- Seals a removable filter against the wall of a robot vacuum's bin compartment, so that the blower draws only through the filter.
- Datum: centre of the wall's window, which is 106 wide and 54.5 high.
- The filter's flat flange has the same opening, with a land at least 6.8 wide all round. A 3 mm magnet lies flush in it, 55.3 to one side and 4.8 below centre.
- With the bin in place, flange and wall are 2.0 apart.
- The bin drops in from above; small wedges push the filter toward the wall over the last 9 mm. Flange and wall are about 2.8 apart when the bin is still 6 mm up, and 2.1 at 3 mm. A light lid holds the bin down, so the seal may push back with no more than about 15 N.
- Fine dust; opened daily.
- 5,000 a year.

The seal has to close a 2.0 gap with little force, since only small wedges and a light lid work against it. A very soft polyurethane foam does that, cut as a flat ring on a steel-rule die.

I make it 3 thick, so a third of it is squeezed. That leaves some reserve if the bin sits a few tenths off. The ring is 3 wide at the top and sides and 6 below, which gives it about 1,320 mm² of face. At 8 kPa, this foam's pressure at a quarter squeezed, it pushes back with 10.5 N, or some 14 N at a third if it grows in proportion, still within the 15 N. A ring as wide as the 6.8 land all round would push with 19 N even at a quarter.

The opening matches the window, 106 x 54.5, so no foam hangs in the air stream. Its corners have a radius of 2 inside and 5 outside, which keeps the width even round the two upper bends. It is glued to the filter's flange and is renewed with the filter.

The lower run is wider because it comes down inside the open window and has to get past the sill. A run 3 wide meets the sill 3 mm before the bin is seated, where the gap is only 2.1, so 0.9 of foam is dragged against a square edge at every closing. Widened downward to 6, which the land allows, it meets the sill at a gap of 2.8, with only 0.2 to squeeze.

The model, in CadQuery:

```python
"""Filter gasket. x runs across the window, y up, z through the foam; the origin lies 34.75 above the window's centre."""

import cadquery as cq

BIN_TOP = 135.5
GASKETS = dict(riser=4, filter=3, inlet=2.5, lid=8, duct=2)
WINDOW = (-53, 53, 73.5, 128)


def rect(x0, x1, y0, y1, r):
    return (
        cq.Sketch()
        .push([((x0 + x1) / 2, (y0 + y1) / 2)])
        .rect(x1 - x0, y1 - y0)
        .reset()
        .vertices()
        .fillet(r)
        .reset()
    )


FILTER_OPEN = (WINDOW[0], WINDOW[1], WINDOW[2] - BIN_TOP, WINDOW[3] - BIN_TOP)
x0, x1, y0, y1 = FILTER_OPEN
outer = rect(x0 - 3, x1 + 3, y0 - 6, y1 + 3, r=5)  # the lower run is wider, to meet the window's sill while the gap is still 2.8
inner = rect(*FILTER_OPEN, r=2)
thickness = GASKETS["filter"]

result = (
    cq.Workplane("XY")
    .placeSketch(outer)
    .extrude(thickness)
    .cut(cq.Workplane("XY").placeSketch(inner).extrude(thickness))
)
```
